Eight times on each robot, an M6 bolt runs from a frame rail into a plywood bumper board that must stand 7.5 mm off the rail's face. The piece in that gap passes a ram on to the rail, up to 1.05 kN each, without sinking into the wood; the hem of the bumper's cloth, stapled to the board's back, runs 10 mm from the bolt's centre and must not be pinched. One robot is built a year.

This is a plain sleeve, 7.5 mm long, to fill the gap. The hem allows a radius under 10 mm, so a diameter of 18 mm clears it by 1 mm.

The bore is 6.6 mm for the M6 bolt. That leaves about 200 mm² on the wood, and 1,050 N presses on it with some 5 MPa, low enough for plywood across its face.

Turned and parted off from drawn 6061 bar, all eight come out the same length, so the board bears evenly. Both outer edges have a 0.3 mm chamfer, which keeps burrs out of the wood.

CAD program (CadQuery, mm):

```python
"""Rail pad."""

import cadquery as cq

CLEAR = {3: 3.4, 4: 4.5, 5: 5.5, 6: 6.6, 8: 9}
WALL = 3
LOWER_INSET = 2 * WALL
BUMPER_GAP = 0.5
CLOTH = 1
PAD_D = 18

ON_RAIL = BUMPER_GAP + CLOTH + LOWER_INSET
d = PAD_D
bore = CLEAR[6]
length = ON_RAIL

spacer = (
    cq.Workplane("XY")
    .circle(d / 2)
    .extrude(length)
    .edges("%CIRCLE")
    .chamfer(0.3)
    .faces(">Z")
    .workplane(origin=(0, 0, length))
    .hole(bore)
)

result = spacer
```
